- Floor of a robot's round base. Datum: centre of its top face; x sideways, y rearward, mm.
- Surrounding skirt: inside radius 258.
- Castors below: M5, 42 × 42 about (±119, ±183), wheels trailing by 12. At worst the front two take 525 N each.
- Posts above, M6: (±218.8, 116.3), (±104.7, 224.6), (±110, −55).
- Tyres 170 × 45 at (±200, 0), axle 7 up, moving +15/−9. Axle ends reach in to x = ±144. The wheels' arms, 20 wide at x = ±165, dip through between y = −35 and 20.
- M6 above: wheel pivots, 31 × 30 about (±165, −120); spring posts (±165, 40).
- M6 below: skirt cleats (±64.1, −239.4), (±214.6, −123.9); counterweight, 110 × 130 about (0, 153), under a flat battery.
- M5: battery (±102, 120), (0, −28.8), (0, 240.8).
- M4: buffers (±165, −55), (±165, −170); computer (0, −211), (0, −89); drivers (±108, −36), (±108, 86); contacts (±25, −180); fan, 50 × 50 about (105, −112), blowing down.
- Cables: (±140, −62), in grommets for 14 mm holes.
- 100 a year.

Nearly everything here is a hole in one plane, so a laser-cut plate does it without tooling. I take S235 steel, 8 mm thick, which also gives the castors' M5 screws 7 mm of thread.

The front has no posts beyond y = −55. When the robot backs, the front castors' wheels trail forward, so two loads of 525 N act 128 + 12 = 140 mm ahead of those posts and bend the plate with 147 N·m. Its narrowest section, between the wheel openings and less two M4 holes, is 254 mm wide: 147,000 / (254 × 8² / 6) = 54 MPa, against 235 at yield.

The disc's radius is 257, 1 mm inside the skirt. Each tyre gets an opening of 53 × 180, which leaves 4 mm at its sides and 5 at its ends. A notch on the inner side, to x = 131, lets arm and axle end dip through. The counterweight's holes are countersunk, so that the battery lies flat. Three slots under the fan let its air out. Outer rim and large openings have their edges broken 0.3 for hands.

The model, in FreeCAD:

```python
"""Chassis plate. z = 0 on its underside; the top face, the brief's datum, lies at z = 8."""

import FreeCAD as App
import Part
from FreeCAD import Vector

EDGE_BREAK = 0.3  # on cut edges that a hand meets
CLEARANCE = {2: 2.4, 2.5: 2.9, 3: 3.4, 4: 4.5, 5: 5.5, 6: 6.6, 8: 9}
SUNK_HEAD = 2.24  # ISO 10642: head over thread diameter
CLEAT_ANGLES = (15, 60)
PLATE_R = 257
CHASSIS_T = 8
POST_R = 247.8
POST_ANGLES = (118, 155)
INNER_POST = (110, -55)
TRACK = 400
WHEEL_D = 170
WHEEL_W = 45
SWING_X = 165
SWING_REACH = 120
SWING_BUFFER = dict(d=15, h=10, reach=(65, -50))  # on the chassis, one for each end of the range, from the pivot
SPRING = dict(reach=160, wire=2.2, d=17, coils=16, free=90, fitted=72)  # 4.6 N/mm, 83 N as fitted
SPRING_Y = SPRING["reach"] - SWING_REACH
CLEVIS_GRID = (31, 30)
CASTOR = dict(x=119, y=183, trail=12, d=50, w=20, plate=54, holes=42, crown=13, crown_d=40, gap=27, leg=2.5, axle=8)
COUNTERWEIGHT = dict(w=140, l=184, h=50, y=153, holes=(110, 130), relief=(6.5, 4))  # against both loaded arms held ahead, facing down a ramp; the controller keeps a load ahead of the column
BATTERY = dict(w=170, l=260, h=150, y=106)  # well back, against the arms' weight
STRAP_T = 2
STRAP_FOOT = 26
STRAP_Y = 120
EAR = 12
STANDING = {"Computer": ((110, 110, 72), (0, -150)), "Wheel driver": ((31, 110, 100), (-108, 25)), "Lift driver": ((31, 110, 100), (108, 25))}
CONTACTS = dict(w=70, l=22, h=45, y=-180, holes=50, foot=6)  # charging contacts: a dock's tongue passes under the skirt and meets them
FAN = dict(w=60, h=25, holes=50, at=(105, -112), slot=(44, 10), pitch=18)  # draws air in at the door and blows it out under the chassis
GROMMET_D, CHASSIS_GROMMET = 14, (140, -62)


def grid_of(across, along, at=(0, 0)):
    return sorted({(at[0] + i * across / 2, at[1] + k * along / 2) for i in (-1, 1) for k in (-1, 1)})


def drill(part, spots, d, depth):
    return part.cut([Part.makeCylinder(d / 2, depth, Vector(x, y, CHASSIS_T - depth)) for x, y in spots])


def countersink(part, spots, d, size):
    return part.cut([Part.makeCone(d / 2, d / 2 + size, size, Vector(x, y, CHASSIS_T - size)) for x, y in spots])


def sunk_hole(part, spots, d, grip):
    """Takes a countersunk screw, flush with the face."""
    part = drill(part, spots, CLEARANCE[d], grip)
    return countersink(part, spots, CLEARANCE[d], (d * SUNK_HEAD - CLEARANCE[d]) / 2)


def break_rims(part):
    """Breaks the outer edges of both faces, and those of their openings."""
    return part.makeChamfer(EDGE_BREAK, [e for e in part.Edges if e.BoundBox.ZLength < 0.01])


def outline(points, radius, height):
    corners = [Vector(x, y, 0) for x, y in points]
    block = Part.Face(Part.makePolygon(corners + corners[:1])).extrude(Vector(0, 0, height))
    return block.makeFillet(radius, [e for e in block.Edges if e.BoundBox.ZLength > height / 2])


def pill(w, h, height):
    x, r = (w - h) / 2, h / 2
    sides = [
        Part.LineSegment(Vector(-x, -r, 0), Vector(x, -r, 0)),
        Part.Arc(Vector(x, -r, 0), Vector(x + r, 0, 0), Vector(x, r, 0)),
        Part.LineSegment(Vector(x, r, 0), Vector(-x, r, 0)),
        Part.Arc(Vector(-x, r, 0), Vector(-x - r, 0, 0), Vector(-x, -r, 0)),
    ]
    return Part.Face(Part.Wire([side.toShape() for side in sides])).extrude(Vector(0, 0, height))


def azimuth(angle):
    """Turns -y, the front, round to that angle."""
    return App.Rotation(Vector(0, 0, 1), angle)


RIM_POSTS = [azimuth(side * angle).multVec(Vector(0, -POST_R, 0)) for angle in POST_ANGLES for side in (1, -1)]
POSTS = RIM_POSTS + [Vector(side * INNER_POST[0], INNER_POST[1], 0) for side in (1, -1)]
POST_HOLES = [(p.x, p.y) for p in POSTS]
CASTOR_HOLES = [p for at in grid_of(2 * CASTOR["x"], 2 * CASTOR["y"]) for p in grid_of(CASTOR["holes"], CASTOR["holes"], at)]
CLEVIS_HOLES = [p for side in (1, -1) for p in grid_of(*CLEVIS_GRID, (side * SWING_X, -SWING_REACH))]
SWING_BUFFER_HOLES = [p for reach in SWING_BUFFER["reach"] for p in grid_of(2 * SWING_X, 0, (0, reach - SWING_REACH))]
SPRING_HOLES = grid_of(2 * SWING_X, 0, (0, SPRING_Y))
COUNTERWEIGHT_HOLES = grid_of(*COUNTERWEIGHT["holes"], (0, COUNTERWEIGHT["y"]))
CLEATS = [azimuth(side * angle).multVec(Vector(0, -POST_R, 0)) for angle in CLEAT_ANGLES for side in (1, -1)]
CLEAT_HOLES = [(p.x, p.y) for p in CLEATS]
FAN_HOLES = grid_of(FAN["holes"], FAN["holes"], FAN["at"])
STRAP_HOLES = grid_of(BATTERY["w"] + 2 * STRAP_T + STRAP_FOOT + 4, 0, (0, STRAP_Y))
CONTACT_HOLES = grid_of(CONTACTS["holes"], 0, (0, CONTACTS["y"]))
GROMMET_HOLES = grid_of(2 * CHASSIS_GROMMET[0], 0, (0, CHASSIS_GROMMET[1]))
BATTERY_STOPS = grid_of(0, BATTERY["l"] + 9.5, (0, BATTERY["y"]))  # screw heads in front of it and behind it


def ear_holes(size, at=(0, 0)):
    return grid_of(0, size[1] + EAR, at)


def unit_holes(units):
    return [p for size, *places in units.values() for at in places for p in ear_holes(size, at)]


inner, outer, tyre, nut = (TRACK - WHEEL_W) / 2 - 4, (TRACK + WHEEL_W) / 2 + 4, WHEEL_D / 2 + 5, SWING_X - 34
well = [(nut, -38), (inner, -38), (inner, -tyre), (outer, -tyre), (outer, tyre), (inner, tyre), (inner, 26), (nut, 26)]
part = Part.makeCylinder(PLATE_R, CHASSIS_T)
for side in (1, -1):
    part = part.cut(outline([(side * x, y) for x, y in well], 4, CHASSIS_T))
for k in (-1, 0, 1):
    slot = pill(FAN["slot"][0] - 8 * abs(k), FAN["slot"][1], CHASSIS_T)
    part = part.cut(slot.translated(Vector(FAN["at"][0], FAN["at"][1] + k * FAN["pitch"], 0)))
part = break_rims(part)
part = drill(part, POST_HOLES + CLEVIS_HOLES + CLEAT_HOLES + SPRING_HOLES, CLEARANCE[6], CHASSIS_T)
part = sunk_hole(part, COUNTERWEIGHT_HOLES, 6, CHASSIS_T)
part = drill(part, GROMMET_HOLES, GROMMET_D, CHASSIS_T)
part = drill(part, unit_holes(STANDING) + CONTACT_HOLES + FAN_HOLES + SWING_BUFFER_HOLES, 4, CHASSIS_T)
part = drill(part, CASTOR_HOLES + STRAP_HOLES + BATTERY_STOPS, 5, CHASSIS_T)

result = part
Part.show(result)
```
